- Joins a keyed shaft to a floating tubular drive shaft inside a robot's forearm. Two drive lines with one at each end: 1,600 a year.
- Keyed side: shaft of 19 mm, reaching 32 mm into the part, with a round-ended key of 6 x 6 mm, at least 22 mm long.
- Floating side: the tube's end has a 29 mm involute spline, module 0.5, 20 mm long. It must slide and lean slightly.
- A foam washer, 29 mm across and 3 mm thick, lies between the tube's end and the part, and keeps the tube centred along its length.
- Torque 27 N m at peak, both ways, at 4,500 rpm.
- At one end of the line another motor's mount passes 20.7 mm from the shaft's axis. On the other side the wall of the forearm's bore comes to 17 mm from the axis, along the first 10 mm of the part's keyed end.
- Greased; no access once the forearm is closed.

At 27 N m the stress is low, so the 17 mm of room to the forearm's bore sets the size. A sleeve of 33 mm diameter leaves 0.5 mm there, and 4.2 mm to the motor's mount; it can't be made thicker. It is 55 mm long, turned in 42CrMo4, then broached for the key and shaped for the spline, as the 19 mm bore behind the spline lets no spline broach through.

The first 34 mm are bored to 19 mm for the keyed shaft. At peak the key carries 2.8 kN, about 71 MPa on the 16 x 2.5 mm of its flank that bear. An M6 set screw opposite the key stops the sleeve from creeping along the shaft.

Next comes an undercut, 29.8 mm across and 5 long. The spline's shaping cutter runs out in it, and the foam washer lies there. The wall is thinnest here, 1.6 mm, and sees 11 MPa in shear.

The last 16 mm carry the spline, with 0.03 mm of play so that the tube can float. Both ends of the line take the same sleeve.

The model, in build123d:

```python
"""Coupling."""

import math
from collections import namedtuple
from build123d import *

LEAD_IN = 0.5
BACKLASH = 0.05  # the default for gear teeth; the spline here has SPLINE_PLAY instead
KEY = {19: (6, 6, 3.5), 32: (10, 8, 5)}  # DIN 6885, shaft: width, height, depth in the shaft
SPLINE_MODULE = 0.5
SPLINE_PLAY = 0.03
PITCH = {3: 0.5, 4: 0.7, 5: 0.8, 6: 1, 8: 1.25, 10: 1.5, 12: 1.75, 16: 2, 18: 2.5, 20: 2.5, 24: 3}


def facing(way, level, u=0, v=0):
    """The plane at that level whose normal points that way; (u, v) are the other two coordinates of its origin, in the order x, y, z."""
    k, origin = "XYZ".index(way[1]), [u, v]
    origin.insert(k, level)
    normal = [(i == k) * (1 if way[0] == "+" else -1) for i in range(3)]
    return Plane(tuple(origin), x_dir=(0, 1, 0) if k == 0 else (1, 0, 0), z_dir=tuple(normal))


def at(way, level, u=0, v=0):
    return facing(way, level, u, v).location


def up(z):
    return Pos(0, 0, z)


def polar(radius, angle, centre=(0, 0)):
    return centre[0] + radius * math.cos(math.radians(angle)), centre[1] + radius * math.sin(math.radians(angle))


def rect(u0, u1, v0, v1):
    return [(u0, v0), (u1, v0), (u1, v1), (u0, v1)]


def outline(axis, level, corners, radius=0):
    """A closed wire across an axis: a polygon with round corners, or with radius None a spline through the points."""
    points = [facing("+" + axis, level, *corner).origin for corner in corners]
    if radius is None:
        return Wire([Edge.make_spline(points, periodic=True, parameters=list(range(len(points) + 1)))])
    if not radius:
        return Wire.make_polygon(points)
    arcs = []
    radii = radius if isinstance(radius, list) else [radius] * len(points)
    for a, b, c, radius in zip(points[-1:] + points[:-1], points, points[1:] + points[:1], radii):
        back, ahead = (a - b).normalized(), (c - b).normalized()
        half = math.acos(back.dot(ahead)) / 2
        leg, crown = radius / math.tan(half), radius / math.sin(half) - radius
        arcs.append((b + back * leg, b + (back + ahead).normalized() * crown, b + ahead * leg))
    return Wire([edge for arc, after in zip(arcs, arcs[1:] + arcs[:1])
                 for edge in (Edge.make_three_point_arc(*arc), Edge.make_line(arc[2], after[0]))])


def prism(axis, start, end, corners, radius=0):
    return Solid.extrude(Face(outline(axis, start, corners, radius)), facing("+" + axis, 0).z_dir * (end - start))


def half_section(profile, radius=0):
    """The sketch of a round piece from (r, z) corners; radius rounds those off the axis."""
    with BuildSketch(Plane.XZ) as half:
        Polygon(*profile, align=None)
        if radius:
            fillet([v for v in half.vertices() if v.X > 0.01], radius)
    return half.sketch


def rod(place, diameter, length):
    return place * Solid.make_cylinder(diameter / 2, length)


def stepped(start, outside, inside=None, edge=LEAD_IN):
    """(r, z) corners of a turned piece from its steps (diameter, up to z), with the outer corners chamfered."""
    def side(steps):
        return [(d / 2, z) for (d, to), since in zip(steps, [start, *(to for _, to in steps)]) for z in (since, to)]

    corners, profile = side(outside) + side(inside or [(0, outside[-1][1])])[::-1], []
    for a, b, c in zip(corners[-1:] + corners[:-1], corners, corners[1:] + corners[:1]):
        back, ahead = Vector(*a) - Vector(*b), Vector(*c) - Vector(*b)
        if edge and b[0] and ahead.cross(back).Z > 0 and min(back.length, ahead.length) > 1.5 * edge:
            profile += [(b[0] + v.X * edge / v.length, b[1] + v.Y * edge / v.length) for v in (back, ahead)]
        else:
            profile.append(b)
    return profile


def tooth_angle(module, teeth, radius, backlash=BACKLASH):
    """Half the angle that an involute tooth of 20 degrees covers at a radius."""
    base, pressure = module * teeth / 2 * math.cos(math.radians(20)), math.radians(20)
    roll = math.acos(min(base / radius, 1))
    return math.degrees((math.pi * module / 2 - backlash) / (module * teeth) + math.tan(pressure) - pressure - math.tan(roll) + roll)


def keyway(bore, start, end):
    """The keyway of a hub, on +x (DIN 6885)."""
    width, high, sunk = KEY[bore]
    return prism("Z", start, end, rect(0, bore / 2 + high - sunk + 0.3, -width / 2, width / 2))


Splined = namedtuple("Splined", "d start end")


def spline_teeth(d):
    return round(d / SPLINE_MODULE) - 2


def spline_bore(d):
    """The bore of a hub before its spline is cut."""
    return d - 4 * SPLINE_MODULE


def spline_outline(d, play=0, tips=0.1):
    """The corners of a spline with a tooth on +x; play: how much thicker its teeth are than the shaft's; tips."""
    teeth, pitch = spline_teeth(d), d / 2 - SPLINE_MODULE
    flank = [(r, tooth_angle(SPLINE_MODULE, teeth, r, -play)) for r in (pitch - 1.25 * SPLINE_MODULE, pitch, (d + tips) / 2)]
    return [polar(r, 360 * k / teeth + side * angle) for k in range(teeth) for side in (-1, 1) for r, angle in flank[::-side]]


def broached(spline, tips=0.1):
    return prism("Z", spline.start, spline.end, spline_outline(spline.d, SPLINE_PLAY, tips))


Cut = namedtuple("Cut", "name kind way level spots size depth cored pitch", defaults=(0, 0))
ORIGIN = [(0, 0)]


def mouths(cut, lift=0):
    """The place of each hole of a feature, with z out of the metal."""
    return [(at(cut.way, cut.level, *spot) if isinstance(cut.way, str) else cut.way) * Pos(0, 0, lift) for spot in cut.spots]


def cutters(cut):
    """What one feature takes away. Kinds: face and spot (down to the level, from depth above it), pocket, seat (a bore that fits),
    groove (in a bore), drill, ream, sink (flat-bottomed), tap (blind) and nut (tapped through)."""
    if isinstance(cut.size, tuple):
        end = cut.level + cut.depth * (1 if cut.way[0] == "+" else -1) * (1 if cut.kind == "face" else -1)
        return [prism(cut.way[1], cut.level, end, [(u + du, v + dv) for u, v in cut.size[0]], cut.size[1]) for du, dv in cut.spots]
    if cut.kind in ("face", "spot"):
        return [rod(place, cut.size, cut.depth) for place in mouths(cut)]
    r, deep, point = cut.size / 2, -cut.depth, math.tan(math.radians(31 if cut.name == "mastering notch" else 20))
    profile = [(r, 0), (r, deep), (0, deep - r * point * (cut.kind == "drill"))]
    if cut.kind == "seat":
        profile = [(r + LEAD_IN, 0), (r, -LEAD_IN), (r, deep), (0, deep)]
    if cut.kind in ("tap", "ream"):
        pitch = cut.pitch or PITCH.get(cut.size)
        core, floor = (r - pitch / 2, deep - 2 * pitch) if cut.kind == "tap" else (r - 0.1, deep - 1)
        profile = [(r, 0), (r, deep), (core, deep), (core, floor), (0, floor - core * point)]
    tool = Solid.revolve(Face(Wire.make_polygon([(x, 0, z) for x, z in [(0, 0), *profile]])), 360, Axis.Z)
    return [place * tool for place in mouths(cut)]


def machine(cuts):
    """Takes the features out of the part that is being built."""
    if cuts:
        add([tool for cut in cuts for tool in cutters(cut)], mode=Mode.SUBTRACT)


COUPLING_HUB = 34
COUPLING_LENGTH = 55
COUPLING_D = 33
SHAFT_SPLINE_D = 29
COUPLING = stepped(0, [(COUPLING_D, COUPLING_LENGTH)], [(19, COUPLING_HUB), (spline_bore(SHAFT_SPLINE_D), COUPLING_LENGTH)])
COUPLING_UNDERCUT = (SHAFT_SPLINE_D + 0.8, COUPLING_HUB, COUPLING_HUB + 5)  # the spline's shaping cutter runs out in it, and its chips fall free
COUPLING_SPLINE = Splined(SHAFT_SPLINE_D, COUPLING_UNDERCUT[2] - 1, COUPLING_LENGTH)
COUPLING_CUTS = [Cut("set screw", "nut", at("-X", -COUPLING_D / 2, 0, 15), 0, ORIGIN, 6, 8)]

d, start, end = COUPLING_UNDERCUT
with BuildPart() as coupling:
    revolve(half_section(COUPLING), Axis.Z)
    add(rod(up(start), d, end - start), mode=Mode.SUBTRACT)
    add([keyway(19, 0, COUPLING_LENGTH), broached(COUPLING_SPLINE)], mode=Mode.SUBTRACT)
    machine(COUPLING_CUTS)

result = coupling.part
```
